A rolled stainless lead screw, T6 x 1, right-handed, with a 30° thread angle, 6 mm over the crests and 5 mm at the root, drives the carriage of a small slide through this nut. The carriage is 14 mm high and 32 mm long, with a reamed 8 mm bore through it. Round the bore, its end face has a pocket 23.8 x 8.8 mm and 2.5 mm deep, with two M2.5 threads in its floor, 8 mm to either side of the axis. Nothing may stand out of that face, because it strikes an end plate. The nut pushes 45 N at up to 480 rpm, greased, and sees 130 N in a stall. Screw and nut can be up to 0.12 mm out of line, yet lost motion should stay under 0.1 mm. Yearly need: 1,500.

A stock nut's round flange, 19 mm across, is taller than the carriage, so we make our own. C360 brass runs well on stainless steel and cuts cleanly. Body, flange seat and thread are turned in one chucking, which keeps them concentric; flats and screw holes are milled after.

The body is 7.96 mm across and locates the nut in the bore. The flange, 23 x 8 x 2.5 mm, lies flush in its pocket without touching the sides, and two countersunk screws hold it.

The thread has 0.07 mm of axial play. On 15° flanks that gives 0.035 / tan 15° = 0.13 mm of room all round, just more than the 0.12 mm of misalignment. The crests have 0.15 mm.

Over a length of 12 mm, some 11 turns share the load on about 68 mm² of flank: 0.7 MPa running and 1.9 MPa in a stall. The wall outside the thread is 0.83 mm. No spring takes up wear, so the play will grow.

The model, in build123d:

```python
"""Nut. Origin: the middle of the flange's outer face; the body points to -z."""

import math
from build123d import *

LEAD_IN = 0.3  # chamfer on the body's free end
CLEARANCE = {2.5: 2.9, 3: 3.4}
SUNK_HEAD_D = 5.6
NUT_L, NUT_BODY_D, NUT_MOUTH_D = 12, 7.96, 6.5  # the body is its pilot in the carriage's reamed bore
NUT_BORE_D, NUT_ROOT_D, NUT_ROOT_W = 5.3, 6.3, 0.35  # T6 x 1 with ISO 2904's 0.15 at the crests; 0.07 of backlash gives 0.13 of room all round
FLANGE_D, FLANGE_W, FLANGE_T = 23, 8, 2.5  # thickness
NUT_SCREW = 2.5
NUT_SCREW_PITCH = 16
LEAD = 1
FLANK_ANGLE = 15
NUT_SCREW_PLACES = [(side * NUT_SCREW_PITCH / 2, 0) for side in (-1, 1)]


def rim(part, d, z):
    """The round edges of diameter d about the z axis, at the height z."""
    circles = part.edges().filter_by(GeomType.CIRCLE)
    return [e for e in circles if abs(e.radius - d / 2) < 1e-3 and (e.arc_center - Vector(0, 0, z)).length < 1e-3]


def thread_groove(root_d, crest_d, root_w):
    """One turn of a trapezoidal groove, right-handed, from z = 0. It runs 0.1 past the crest."""
    root, mouth = root_d / 2, crest_d / 2 + math.copysign(0.1, crest_d - root_d)
    mouth_w = root_w + 2 * abs(mouth - root) * math.tan(math.radians(FLANK_ANGLE))
    with BuildPart(mode=Mode.PRIVATE) as groove:
        with BuildLine():
            Helix(LEAD, LEAD, root)
        with BuildSketch(Plane.XZ):
            Polygon((root, -root_w / 2), (mouth, -mouth_w / 2), (mouth, mouth_w / 2), (root, root_w / 2), align=None)
        sweep(is_frenet=True)
    return groove.part


with BuildPart() as nut:
    with BuildSketch():
        Circle(FLANGE_D / 2)
        Rectangle(FLANGE_D, FLANGE_W, mode=Mode.INTERSECT)
    extrude(amount=-FLANGE_T)
    with BuildSketch():
        Circle(NUT_BODY_D / 2)
    extrude(amount=-NUT_L)
    chamfer(rim(nut, NUT_BODY_D, -NUT_L), LEAD_IN)
    Hole(NUT_BORE_D / 2)
    chamfer(rim(nut, NUT_BORE_D, 0) + rim(nut, NUT_BORE_D, -NUT_L), (NUT_MOUTH_D - NUT_BORE_D) / 2)
    with Locations([(0, 0, (0.5 - k) * LEAD) for k in range(NUT_L // LEAD + 3)]):
        add(thread_groove(NUT_ROOT_D, NUT_BORE_D, NUT_ROOT_W), mode=Mode.SUBTRACT)
    with Locations(NUT_SCREW_PLACES):
        CounterSinkHole(CLEARANCE[NUT_SCREW] / 2, SUNK_HEAD_D / 2, counter_sink_angle=90)

result = nut.part
```
